- A mobile robot's drive wheel rises through a slot in its deck. Keep fingers and loose leads off the tyre from above.
- Datum: the deck's upper face, at the middle of the slot.
- Slot: 44 mm wide and 146 mm long. M4 threads wait in the deck 86 mm before and behind the middle.
- Wheel: 150 mm diameter and 34 mm wide, centred in the slot. Its axle lies 49 mm below the deck at rest and 39 mm below when the wheel is fully lifted.
- A cable clip on the deck, 62 mm ahead of the middle, reaches to 25.5 mm inboard of the wheel's middle plane.
- Loads: only a hand or a lead that leans on it. Dust comes up with the tyre.
- Volume: 40 a year.

The hood follows the wheel at its highest position. Its inside is a cylinder of 80 mm radius about the raised axle, which leaves 5 mm over the tyre there and 15 mm at rest. Inside width equals the slot's 44 mm, so the tyre has 5 mm on each side.

With 2.5 mm walls the guard is 49 mm wide. Its inboard face is then 24.5 mm from the middle plane, 1 mm short of the cable clip. That is why the screws sit at the ends and not along the sides.

The foot is 5 mm thick and 188 mm long, with a 4.5 mm hole at each end.

Forty curved hoods a year don't pay for a forming tool. Printed in PA12 powder, hood and foot are one piece, and the nylon gives rather than cracks when someone leans on it.

The model, in build123d:

```python
"""Wheel guard. A hood over the wheel's slot, which keeps fingers and leads off the tyre; z = 0 is the deck's face."""

import math
from build123d import *

WHEEL_D = 150
WHEEL_W = 34
AXLE_Z = WHEEL_D / 2
GUARD_R, GUARD_FOOT, GUARD_SCREW_Y = 80, 5, 86
PIVOT_Y = 195
CRADLE_RISE = 3
WHEEL_RISE = round(PIVOT_Y * math.sin(math.radians(CRADLE_RISE)))
FRAME_TOP = 120
DECK_T = 4
DECK_TOP = FRAME_TOP + DECK_T
COVER_T = 2.5
CLEAR = {3: 3.4, 4: 4.5, 5: 5.5, 6: 6.6}
X = Vector(1, 0, 0)
Z = Vector(0, 0, 1)
SIDES = (-1, 1)


def at(point, way=Z, across=None):
    """A place whose z axis points along way."""
    return Location(Plane(origin=point, z_dir=way, x_dir=across))


def holes(points, d):
    """Round holes in the sketch at hand."""
    with Locations(*points):
        Circle(d / 2, mode=Mode.SUBTRACT)


WHEEL_SLOT = (WHEEL_W + 10, 146)

width, axle = WHEEL_SLOT[0], (0, 0, AXLE_Z + WHEEL_RISE - DECK_TOP)
with BuildPart() as guard:
    with BuildSketch():
        RectangleRounded(width + 2 * COVER_T, 2 * GUARD_SCREW_Y + 16, 5)
        holes([(0, s * GUARD_SCREW_Y) for s in SIDES], CLEAR[4])
    extrude(amount=GUARD_FOOT)
    with Locations(at(axle, X)):
        Cylinder(GUARD_R + COVER_T, width + 2 * COVER_T)
        Cylinder(GUARD_R, width, mode=Mode.SUBTRACT)
    split(bisect_by=Plane.XY)

result = guard.part
```
